Coolant must not enter where a motor's cable box is screwed to the top of its housing. The seal between them is wanted, 20,000 a year. Measure from the box's centre.

- The box's foot is 42 mm square with 3 mm corner radii, and stands on a flat, painted aluminium face.
- Four M3 screws pass through at the corners of a 27 mm square and draw the box down to 0.8 mm from the housing. Their holes in the box are cast with draft, and are 5 mm across at the foot.
- The box is hollow in the form of a cross, with arms 19 mm wide and 36 mm from end to end; solid posts around the screws fill its corners.
- Within that cross, the housing has a grommet 16 mm across, 9 mm to the rear, and an earth lug on a bare pad reaching 8.7 mm to the side. Both must stay free.
- Cutting coolant and oil, IP67. The screws earth the box.

NBR stands oil and coolant, and a flat seal can be cut from sheet on a steel-rule die, the cheapest tool there is. Since the screws earth the box, the rubber need not conduct.

I take 1 mm sheet. In the 0.8 mm gap it is squeezed by 20%, enough to follow paint and small errors of flatness.

The outline follows the foot, 42 mm square with 3 mm corners. The opening is a cross with arms 18 mm wide and 35 mm long, 0.5 mm inside the box's walls all round, so that the whole rim of the box bears on rubber. The grommet keeps 0.5 mm of room at the end of its arm, and 1 mm at the sides.

A plain square opening would cut away the rubber round the screws. With the cross, each 3.4 mm hole keeps 2.8 mm of rubber toward the inside. The box presses only 1.5 mm of that, between its own 5 mm hole and its hollow: 13.5 - 2.5 - 9.5. Squeezed by 20%, NBR pushes back with about 1 MPa, against 0.01 MPa under a metre of water, so water that creeps down a screw still stops there. The narrowest outer land, at the arms' ends, is 3.5 mm, of which the box presses 3 mm.

The model, in CadQuery:

```python
"""Box gasket."""

import cadquery as cq

CLEAR = {2: 2.2, 2.5: 2.7, 3: 3.4, 4: 4.5, 5: 5.5, 6: 6.6}  # clearance holes
BOX_W = 40
BOX_FOOT_W = 42
BOX_WALL = 2.5
POWER_SHELL = (28.6, 35, 27, 25.4)  # MS3102A18-10P, 1 1/8-18 UNEF
GASKET_T = 1


def square_of(side):
    return [(x * side / 2, y * side / 2) for x, y in ((1, 1), (-1, 1), (-1, -1), (1, -1))]


opening = (
    cq.Workplane("XY")
    .rect(BOX_W - 2 * BOX_WALL, 18)
    .extrude(GASKET_T)
    .union(cq.Workplane("XY").rect(18, BOX_W - 2 * BOX_WALL).extrude(GASKET_T))
    .edges("|Z")
    .fillet(2)
)

gasket = (
    cq.Workplane("XY")
    .rect(BOX_FOOT_W, BOX_FOOT_W)
    .extrude(GASKET_T)
    .edges("|Z")
    .fillet(3)
    .cut(opening)
    .faces(">Z")
    .workplane(origin=(0, 0, GASKET_T))
    .pushPoints(square_of(POWER_SHELL[2]))
    .hole(CLEAR[3])
)

result = gasket
```
